In an outdoor fuse cutout, 100 A passes from the fuse's cap to the line connector through this part. Positions are from the M10 clamping bolt and the underside of the hood that it is clamped against.

The cap comes in from the front, nearly level, and must snap into place 111.5 mm ahead. Its dome has a 16 mm radius and a flat crown 12 mm across, which rests 28.8 mm below the hood. A 12 mm coil spring, bearing on this part 26 mm below the hood, supplies 96 N. A rivet with a 3.9 mm tenon joins the two and must be free to rock. The cap lifts the part 3.2 mm on its way in.

The hood lies flat above it, between flanges 37 mm apart. At the rear it passes a porcelain notch 35 mm wide, then backs onto a steel upright 27.5 mm behind the bolt. The connector's M10 carriage bolt is 62.5 mm up; its square neck enters this part by 1 mm.

Plan for 30,000 a year.

The spring gives the force, so this part can be thin and made for current. One strip, 30 x 1.5 mm, runs from cap to connector without a joint: 100 A / 45 mm² = 2.2 A/mm², and 3.5 across an 11 mm bolt hole. The width leaves 2.5 mm on each side in the notch.

It could not supply the force itself. 96 N at 81.5 mm from where it leaves the hood, on 11.25 mm³, would be 695 MPa, too much for CuCr1Zr.

- **Drop:** from 30 mm ahead of the bolt the strip falls at 30° to make room for the spring.
- **Socket:** pressed up 4.5 mm, with a 22 mm mouth. The dome rests on the rim with its crown 3.2 mm inside. The 13 mm top seats the spring.
- **Nose:** it rises at 20°, then 40°. The cap climbs the flatter ramp, which keeps the closing push low.
- **Rivet hole:** 4.2 mm, loose on the tenon.

A progressive die forms it soft, since the socket is three thicknesses deep. It is then aged for strength and silver plated for the sliding contact.

The part in build123d (millimetres):

```python
"""Contact leaf."""

from math import cos, radians, sin
from build123d import *

def polar(length, angle, start=(0, 0)):
    return (start[0] + length * cos(radians(angle)), start[1] + length * sin(radians(angle)))


def walk(start, *legs):
    """The corners of a path whose legs are (length, angle)."""
    points = [start]
    for length, angle in legs:
        points.append(polar(length, angle, points[-1]))
    return points


TUBE_X = 169
BOLT_X = 57.5  # clamping bolt; this and TUBE_X are from the porcelain's axis
BOLT_HOLE = 11
SQUARE_HOLE = 11
HOOD_T = 2
SOCKET_X = TUBE_X - BOLT_X
LEAF_T, LEAF_W, LEAF_R, LEAF_NOSE_R = 1.5, 30, 5, 10
LEAF_RUN = walk((30, -LEAF_T / 2), (61, -30), (43, 0), (12, 20), (20, 40))  # from where it leaves the hood; the cap runs in on the flatter ramp
LEAF_DROP = LEAF_RUN[0][1] - LEAF_RUN[1][1]
SOCKET_D, SOCKET_H = 13, 4.5
SOCKET_R = SOCKET_D / 2 + SOCKET_H
TENON_HOLE = 4.2
BAR_T = 5
BAR_CORNER = 3
UPPER_PATH = walk((43.5, BAR_T / 2), (68.5, 180), (74.5, 90))
UPPER_CONNECTOR = 60.5
LEAF_BACK, LEAF_CONNECTOR = UPPER_PATH[1][0] - (BAR_T + LEAF_T) / 2, HOOD_T + UPPER_CONNECTOR
LEAF_PATH = [(LEAF_BACK, HOOD_T + UPPER_PATH[-1][1]), (LEAF_BACK, -LEAF_T / 2), *LEAF_RUN]  # the leaf runs up behind the bracket to the connector
UP = (Align.CENTER, Align.CENTER, Align.MIN)


def strip(path, thickness, width, radius, corners):
    """Flat stock bent along a middle line in XZ, with the corners of its two ends rounded."""
    with BuildPart(mode=Mode.PRIVATE) as part:
        with BuildLine(Plane.XZ) as middle:
            FilletPolyline(path, radius=radius + thickness / 2)
        with BuildSketch(Plane(middle.line @ 0, x_dir=(0, 1, 0), z_dir=middle.line % 0)):
            Rectangle(width, thickness)
        sweep()
        for (x, z), corner in zip((path[0], path[-1]), corners):
            fillet([part.edges().sort_by_distance((x, y, z))[0] for y in (-width / 2, width / 2)], corner)
    return part.part


def square_holes(*places):
    with Locations(*places):
        Box(SQUARE_HOLE, SQUARE_HOLE, SQUARE_HOLE, mode=Mode.SUBTRACT)


with BuildPart() as leaf:
    add(strip(LEAF_PATH, LEAF_T, LEAF_W, LEAF_R, (BAR_CORNER, LEAF_NOSE_R)))
    for z, mode in ((-LEAF_DROP, Mode.ADD), (-LEAF_DROP - LEAF_T, Mode.SUBTRACT)):
        with Locations((SOCKET_X, 0, z)):
            Cone(SOCKET_R, SOCKET_D / 2, SOCKET_H, align=UP, mode=mode)  # without the die's radii
    with Locations((SOCKET_X, 0, 0)):
        Hole(TENON_HOLE / 2)
    Hole(BOLT_HOLE / 2)
    square_holes((LEAF_BACK, 0, LEAF_CONNECTOR))

result = leaf.part
```
